Three keys on top of a cleaning robot need a surround that guides them and keeps them in.

Datum: z from the floor, x from the robot's middle, y forward from its centre.

- Keys at x 0 and ±19, y 124. Cap 9 mm, top at z 78.9. Collar 10.4 mm, from z 75.45 to 77.05. Travel 0.4 mm down.
- Cover above: underside z 76.2, top z 78.5. Its lens-shaped opening is 70.2 × 21.2 mm, with sides of 54.6 mm radius that run out straight to tips of 1.4 mm radius.
- Shell below: a recess with its floor at z 74.8, whose edge runs 2.8 mm outside the cover's opening.
- The strip's top is to lie flush with the cover's.
- Fingers press with 2 N; skin oil and dust.
- 200,000 a year.

Shell and cover already make a pocket 1.4 mm high round the opening. A 1.4 mm flange that reaches 2.6 mm outward fills it, so the strip is trapped when the cover snaps on and needs no screws or glue. The visible part rises through the opening with 0.2 mm all round and ends flush at z 78.5.

Underneath, the strip is hollowed to leave a 1.4 mm top. The keys' collars stand in this hollow, 0.05 mm below the top, and can't come out upward. The hollow's side wall is 1 mm, which gives the outer keys' collars 0.3 mm to spare; a wall of 1.2 mm would leave them only about 0.1 mm.

The key holes are 9.3 mm, 0.15 mm clear of the caps all round. That is half of what the outer collars have to spare, so a cap that shifts meets its hole before its collar reaches the hollow's wall. With the 1.2 mm wall the collar would rub first.

ABS is enough for a 2 N touch and gives a good surface. The mould parts at the flange, where the cover hides the line.

The model, in CadQuery:

```python
"""Button strip."""

import math
import cadquery as cq

DRAFT = 0.6
TOP = 78.5
ROOF = 73.5
SKIN = TOP - 2.3  # underside of the cover
BUTTONS_Y = 124
BUTTONS_HALF = (35, 9)
BUTTON_XS = (-19, 0, 19)
KEY_D = 9


def lens(z, grow=0):
    """The buttons' outline: two arcs that run out straight to rounded tips."""
    half_wide, half_long = BUTTONS_HALF
    r = (half_wide ** 2 + half_long ** 2) / (2 * half_long) * 0.75 + grow
    tip_r = max(1.2 + grow, 0.2)
    x, y = half_wide + 2, half_long * 1.6
    slope = math.atan2(y, x)
    sin, cos = math.sin(slope), math.cos(slope)

    # centres of the tip and side arcs, and where they meet the straights
    tip_c = x + (grow - tip_r) / sin
    side_c = y + (grow - r) / cos
    tip_x, tip_y = tip_c + tip_r * sin, tip_r * cos
    side_x, side_y = r * sin, side_c + r * cos

    return (
        cq.Workplane("XY", origin=(0, BUTTONS_Y, z))
        .moveTo(side_x, side_y)
        .threePointArc((0, side_c + r), (-side_x, side_y))
        .lineTo(-tip_x, tip_y)
        .threePointArc((-tip_c - tip_r, 0), (-tip_x, -tip_y))
        .lineTo(-side_x, -side_y)
        .threePointArc((0, -side_c - r), (side_x, -side_y))
        .lineTo(tip_x, -tip_y)
        .threePointArc((tip_c + tip_r, 0), (tip_x, tip_y))
        .close()
    )


def pad(z0, z1, grow=0):
    """A lens that is true to size at z0 and narrows toward z1 by its draft."""
    narrowed = grow - (z1 - z0) * math.tan(math.radians(DRAFT))
    wires = [lens(z0, grow).val(), lens(z1, narrowed).val()]
    return cq.Workplane(obj=cq.Solid.makeLoft(wires, True))


flange = lens(ROOF + 1.3, 2.6).extrude(SKIN - ROOF - 1.3)
key_holes = (
    cq.Workplane("XY", origin=(0, BUTTONS_Y, SKIN))
    .pushPoints([(x, 0) for x in BUTTON_XS])
    .circle((KEY_D + 0.3) / 2)
    .extrude(TOP - SKIN)
)

# the hollow's wall is thin enough for the holes, not the wall, to guide the outer keys
result = (
    flange.union(pad(SKIN, TOP))
    .cut(pad(ROOF + 1.3, TOP - 1.4, grow=-1))
    .cut(key_holes)
)
```
